The tube cage over the mower bolts down at the front in two places, left and right, but there is only a vertical chassis plate there. Design the piece that gives each cage foot something to stand on.

Take the chassis plate's front face, the machine's centre line and the foot's underside as datums. The foot is 4 thick and covers 98 to 181 out from the centre line and 4 to 66 forward of the plate; it is flat as far as 172 out, and its outer edge turns up. Its two M8 bolts are 112 out, at 17 and 53 forward, with nuts below. The cage leg's axis is 155 out and 35 forward. If the machine rolls over and lies on two legs, each takes 2 kN straight down. The chassis plate is S235, 4 thick, and runs well above and below this level; its upper edge is free. 400 a year, mirrored left and right.

The leg stands 35 in front of the plate, so this is a short cantilever. I make it from 6 mm S235, laser cut and welded along its rear edge to the chassis plate. That edge is 86 long, with a section modulus of 86 x 6² / 6 = 516 mm3. The rolled machine gives 2,000 x 35 = 70,000 N mm, or 136 MPa, against a yield of 235. The shelf itself needs no gusset, and the nuts below stay free for a spanner.

The chassis plate is the weaker piece. Its upper edge is free, so at worst the whole moment, 2,000 x 37 = 74,000 N mm about the plate's mid-thickness, goes down a strip as wide as the shelf: 74,000 / (86 x 4² / 6 = 229 mm3) = 323 MPa, which is over its yield. Fully plastic, that strip carries 86 x 4² / 4 x 235 = 81,000 N mm, so the leg is still held, but the plate may keep a bend and must be looked at after a rollover.

The shelf runs from 95 to 181 out and 68 forward, so all of the foot's flat rests on it. Two 9 mm holes take the M8 bolts, and the front corners are rounded by 8. It is flat and has no countersinks, so the left piece turned over is the right one.

CAD program (build123d, mm):

```python
"""Cage shelf, left piece. x runs out from the machine's centre line, y to the rear from the leg's axis, z up from mid-thickness:
the chassis plate's front face lies at y = 35, and the foot's underside at z = 3."""

from build123d import *

CLEAR = {4: 4.5, 5: 5.5, 6: 6.6, 8: 9, 10: 11, 12: 13}  # clearance holes, ISO 273
PLATE = 4
HEAVY = 6
FRONT_Y = 30  # back of the chassis plate; this and LEG_Y are counted from the machine's front road wheels
LEG_Y = -9
FOOT_X = 177
FOOT_W = 66
FOOT_BOLTS = ((112, -18), (112, 18))


def contour(*corners):
    """A polygon; a third number rounds that corner."""
    with BuildSketch() as sketch:
        Polygon(*[c[:2] for c in corners], align=None)
        for c in corners:
            if len(c) > 2 and c[2]:
                fillet(sketch.vertices().sort_by_distance((c[0], c[1], 0))[0], c[2])
    return sketch.sketch


def holes(d, *places):
    """Round holes in the open sketch."""
    with Locations(*places):
        Circle(d / 2, mode=Mode.SUBTRACT)


reach = FRONT_Y - PLATE - LEG_Y
with BuildPart() as part:
    with BuildSketch():
        add(contour((95, -FOOT_W / 2, 8), (FOOT_X + PLATE, -FOOT_W / 2, 8), (FOOT_X + PLATE, reach), (95, reach)))
        holes(CLEAR[8], *FOOT_BOLTS)
    extrude(amount=HEAVY / 2, both=True)

result = part.part
```
